- Holds motor and gears of a robot's shoulder joint and carries one side of its lower arm. 1,000 a year.
- Datum: shoulder axis at the case's inner face; x rearward, z up, y outward. A cover closes it at y 46.
- Output shaft at (0, 0): taper bearing 70 x 100 x 20, back at y 15; seal 68 x 90 x 10 inside it.
- Pinion shafts at (25.2, −129.6) and (86.9, −168.1): bearings 17 x 40 x 12, y 5 to 17.
- Wheels: 234 across on the output, 101 on the second shaft, both from y 19; 123 on the first, from y 46.
- Motor on the inner face at (141.3, −142.8): spigot 70, four M6 on a 100 circle; shifts to set its mesh.
- Frame deck at z −282, y 0 to 23: M10 bolts at x −65, −37, 105, 185, y 10; 8 mm dowels at x 0 and 157, y 11.
- The arm turns 3 mm inside y 0; a 20 mm stop pin stands at (105.9, −23.5).
- Peak torque 700 N m; oil-filled.

The case has to hold four axes in place under 700 N m and keep oil in. Cast iron is stiff and takes bearing seats directly; a sand casting puts metal only where a bearing, the motor or a screw needs it.

The outline is a teardrop: a radius of 135 mm round the 234 mm wheel, drawn down to the pinions and motor. The inner wall is 9 mm. Bosses rise to 17 mm under pinion bearings, motor and stop pin, 2 mm short of the wheels, and to 32 mm round the output bearing. A shallow pocket at the joint clears the 123 mm wheel.

The foot is 280 mm long and 23 mm deep, to suit the deck. Its outer bolts are 250 mm apart, so the peak torque loads them with 700 / 0.25 = 2.8 kN.

The motor's seat is bored 70.6 mm for a 70 mm spigot, which lets it slide into mesh. Eleven M6 threads and two dowel holes take the cover.

The model, in FreeCAD:

```python
"""Axis 2 gear case, drawn where it stands in the robot: shoulder axis at x -25, z 575, inner face at y -82, outward along -y."""

import math
import FreeCAD as App
import Part
from FreeCAD import Vector

AXIS2_X, AXIS2_Z = -25, 575
X, Y, Z = Vector(1, 0, 0), Vector(0, 1, 0), Vector(0, 0, 1)
PLANES = {"Y": App.Rotation(X, 90), "Z": App.Rotation()}
WAYS = {"Y": Y, "Z": Z}
PITCH = {6: 1, 10: 1.5}
TAP_DRILL = {6: 5, 10: 8.5}
LEAD_IN = 0.5
RING_FIT = 0.02
DRAFT = 1
SEAM = -35  # where circles start, clear of the walls they run into


def polar(radius, angle, centre=(0, 0)):
    return (centre[0] + radius * math.cos(math.radians(angle)), centre[1] + radius * math.sin(math.radians(angle)))


def bolt_circle(radius, count, first=0, centre=(0, 0)):
    return [polar(radius, first + 360 * k / count, centre) for k in range(count)]


def heading(a, b):
    return math.degrees(math.atan2(b[1] - a[1], b[0] - a[0]))


def rect(x0, x1, y0, y1, r=0):
    return [(x0 + r, y0 + r, r), (x1 - r, y0 + r, r), (x1 - r, y1 - r, r), (x0 + r, y1 - r, r)]


def inset(corners, by):
    return [(x, y, r - by) for x, y, r in corners]


def outline(corners):
    """Arcs (x, y, radius), anticlockwise, joined by their tangents."""
    if len(corners) == 1:
        x, y, r = corners[0]
        centre = Vector(x, y, 0)
        return Part.Wire(Part.makeCircle(r, centre)).rotated(centre, Z, SEAM)
    pairs = list(zip(corners, corners[1:] + corners[:1]))
    normals = [heading(a, b) - math.degrees(math.acos((a[2] - b[2]) / math.dist(a[:2], b[:2]))) for a, b in pairs]
    edges = []
    for k, (a, b) in enumerate(pairs):
        start, end = normals[k - 1], normals[k]
        sweep = (end - start) % 360
        if a[2]:
            edges.append(Part.Arc(*(Vector(*polar(a[2], t, a), 0) for t in (start, start + sweep / 2, end))).toShape())
        edges.append(Part.LineSegment(Vector(*polar(a[2], end, a), 0), Vector(*polar(b[2], end, b), 0)).toShape())
    return Part.Wire(edges)


def pad(axis, corners, start, end, draft=0, radius=0):
    """Extrudes an outline along an axis; draft narrows it toward the end, and radius rounds that end's edge."""
    way, lean = WAYS[axis], abs(end - start) * math.tan(math.radians(draft))

    def section(at, by):
        return outline(inset(corners, by)).transformed(App.Placement(way * at, PLANES[axis]).toMatrix())

    if draft:
        solid = Part.makeLoft([section(start, 0), section(end, lean)], True, True)
    else:
        solid = Part.Face(section(start, 0)).extrude(way * (end - start))
    if radius:
        solid = solid.makeFillet(radius, [e for e in solid.Edges if abs(e.CenterOfMass.dot(way) - end) < 1e-4])
    return solid


def turned(at, way, side):
    """Cutter for a hole: side (radius, depth) turned round the hole's axis; way points into the metal."""
    points = [Vector(r, 0, z) for r, z in [(0, 0), *side, (0, 0)]]
    tool = Part.Face(Part.makePolygon(points)).revolve(Vector(0, 0, 0), Z, 360)
    tool.Placement = App.Placement(Vector(*at), App.Rotation(Z, way))
    return tool


def tapped(at, way, m, depth, through=False):
    side = [(m / 2, 0), (m / 2, depth)]
    if not through:
        core, depth = TAP_DRILL[m] / 2, depth + 2 * PITCH[m]
        side += [(core, side[-1][1]), (core, depth)]
    return turned(at, way, [*side, (0, depth)])


def reamed(at, way, d, depth, through=False):
    r = d / 2
    side = [(r + LEAD_IN, 0), (r, LEAD_IN), (r, depth)]
    if through:
        return turned(at, way, [*side, (0, depth)])
    core = r - 0.1
    return turned(at, way, [*side, (core, depth), (core, depth + 1), (0, depth + 1 + 0.36 * r)])


def seat(at, way, d, depth):
    r = d / 2
    return turned(at, way, [(r + LEAD_IN, 0), (r, LEAD_IN), (r, depth), (0, depth)])


def recess(at, way, d, depth):
    return turned(at, way, [(d / 2, 0), (d / 2, depth), (0, depth)])


def centres(a, b):
    return a[0] * (a[1] + b[1]) / 2


WALL = 17
PLANE_B = (46, 59)
TRAIN_BEARING = (17, 40, 12)  # 6203
MAIN_BEARING = (70, 100, 20)  # 32914
MAIN_SEAT = MAIN_BEARING[1] - RING_FIT
# gears: module, teeth
MOTOR_PINION, FIRST_WHEEL = (1.25, 17), (1.25, 79)
SECOND_PINION, SECOND_WHEEL = (1.5, 17), (1.5, 80)
THIRD_PINION, OUTPUT_WHEEL = (2, 17), (2, 115)
MOTOR_SPIGOT = 70
MOTOR_CIRCLE = 100
SPIGOT_LENGTH, O_RING_CORD = 2.5, 2
O_RING_FLOOR = SPIGOT_LENGTH + 0.75 * O_RING_CORD  # the spigot squeezes its O-ring by a quarter
TRAIN_BOSS, MOTOR_SLIDE = 30, 0.6


def train_seats(place, way, shafts):
    """Seats for the shafts' bearings, relieved under the inner ring."""
    return [h for p in shafts for h in (seat(place(p), way, *TRAIN_BEARING[1:]), recess(Vector(*place(p)) + way * TRAIN_BEARING[2], way, 32, 1))]


STOP_DOWEL = (20, 40)
FRAME_FRONT, FRAME_REAR, FRAME_SIDE, FRAME_CORNER = -108, 362, 105, 10
FRAME_OUTLINE = rect(FRAME_FRONT, FRAME_REAR, -FRAME_SIDE, FRAME_SIDE, FRAME_CORNER)
DECK = 293
UPRIGHT_BOLTS, UPRIGHT_DOWELS = [(-90, 92), (-62, 92), (80, 92), (160, 92)], [(-25, 93), (132, 93)]  # x, and distance from the robot's middle plane


def motor_seat(place, way, turn_by=0):
    """Spigot, pinion hole and threads for a main motor; place gives the point on its seat for a spot round its axis."""
    return [seat(place((0, 0)), way, MOTOR_SPIGOT + MOTOR_SLIDE, O_RING_FLOOR),
            recess(Vector(*place((0, 0))) + way * O_RING_FLOOR, way, 30, WALL - O_RING_FLOOR),
            *[tapped(place(p), way, 6, 11.5) for p in bolt_circle(MOTOR_CIRCLE / 2, 4, 45 + turn_by)]]


AXIS2 = (AXIS2_X, AXIS2_Z)
CASE_INNER = 82
CASE_SPLIT = CASE_INNER + PLANE_B[0]
CASE_RADIUS, CASE_RIM = 135, 14
TEARDROP = [(*AXIS2, CASE_RADIUS), (62, 285, 30), (112, 297, 40), (122, 355, 55)]
GEAR_ROOM = [(*AXIS2, CASE_RADIUS - CASE_RIM), (35, 336, 14), (147, 336, 14), (122, 355, 41)]
COVER_SCREWS = [*[polar(CASE_RADIUS - 8, a, AXIS2) for a in (70, 110, 150, 190)], (-102, 467), (-28, 373), (48, 279), (132, 282), (169, 355), (138, 468), (103, 589)]
COVER_DOWELS = [polar(CASE_RADIUS - 7, 130, AXIS2), (152, 312)]
THIRD_AT = polar(centres(OUTPUT_WHEEL, THIRD_PINION), -79, AXIS2)
SECOND_AT = polar(centres(SECOND_WHEEL, SECOND_PINION), -32, THIRD_AT)
MOTOR_AT = polar(centres(FIRST_WHEEL, MOTOR_PINION), 25, SECOND_AT)
MOTOR_TURN = -155
WHEEL_ROOM, SCREW_BOSS = [(*THIRD_AT, SECOND_WHEEL[0] * (SECOND_WHEEL[1] + 2) / 2 + 3)], 10
INNER_CUP = 15
BOSS_TOP = 32
BUFFER_AT = polar(108.5, -12.5, AXIS2)  # the arm's back and heel meet it 72 degrees each side of upright
OIL_PLUG_AT = [polar(105, 35, AXIS2), polar(95, 10, AXIS2), (138, 340), polar(105, 170, AXIS2)]  # fill, level and drain behind the arm; a clamping hole of the mill
PRY_SLOTS = [polar(CASE_RADIUS + 7, 90, AXIS2), (169, 414)]  # to lever the cover off its dowels


def shoulder_case_holes():
    def at(p, depth=0):
        return (p[0], -(CASE_INNER + depth), p[1])
    out, back = Vector(0, -1, 0), Y
    return [
        seat(at(AXIS2, BOSS_TOP), back, MAIN_SEAT, BOSS_TOP - INNER_CUP), seat(at(AXIS2, INNER_CUP), back, 90, INNER_CUP),
        *train_seats(lambda p: at(p, WALL), back, (THIRD_AT, SECOND_AT)),
        *motor_seat(lambda p: at((MOTOR_AT[0] + p[0], MOTOR_AT[1] + p[1])), out, MOTOR_TURN),
        *[tapped(at(p, PLANE_B[0]), back, 6, 13) for p in COVER_SCREWS], *[reamed(at(p, PLANE_B[0]), back, 8, 11) for p in COVER_DOWELS],
        reamed(at(BUFFER_AT), out, STOP_DOWEL[0], WALL, True),
        *[tapped(at(p), out, 12, 9, True) for p in OIL_PLUG_AT],  # M12 x 1.5
        *[tapped((x, -y, DECK), Z, 10, 18) for x, y in UPRIGHT_BOLTS], *[reamed((x, -y, DECK), Z, 8, 11) for x, y in UPRIGHT_DOWELS]]


def shoulder_case_casting():
    inner, split, web = -CASE_INNER, -CASE_SPLIT, -FRAME_SIDE

    room = pad("Y", GEAR_ROOM, split, inner - 9, DRAFT, 4)
    room = room.fuse(pad("Y", WHEEL_ROOM, split, split + 5, DRAFT, 2)).removeSplitter()
    for p in COVER_SCREWS[4:-1]:  # the others lie beside the output wheel
        room = room.cut(pad("Y", [(*p, SCREW_BOSS)], split, inner, -DRAFT))
    room = room.cut(pad("Y", [(*AXIS2, 60)], inner, inner - BOSS_TOP))
    for boss in ([(*THIRD_AT, TRAIN_BOSS), (*SECOND_AT, TRAIN_BOSS)], [(*MOTOR_AT, 58)], [(*BUFFER_AT, 26)]):
        room = room.cut(pad("Y", boss, inner, inner - WALL))
    room = room.removeSplitter()

    case = pad("Y", [(FRAME_FRONT, DECK, 0), (172, DECK, 0), (172, 345, 0), (0, 520, 0), (FRAME_FRONT, 490, 0)], inner, web)
    case = case.common(pad("Z", FRAME_OUTLINE, DECK, 600))
    case = case.fuse(pad("Y", TEARDROP, inner, split)).removeSplitter()
    case = case.fuse(pad("Y", [(*MOTOR_AT, 58)], inner, inner - WALL)).removeSplitter()
    case = case.cut(pad("Y", rect(-200, 300, 200, DECK), 0, web - 2))
    for p in PRY_SLOTS:
        case = case.cut(pad("Y", [(*p, 12)], split, split + 5))
    return case.cut(room).removeSplitter()


result = shoulder_case_casting().cut(shoulder_case_holes())
Part.show(result)
```
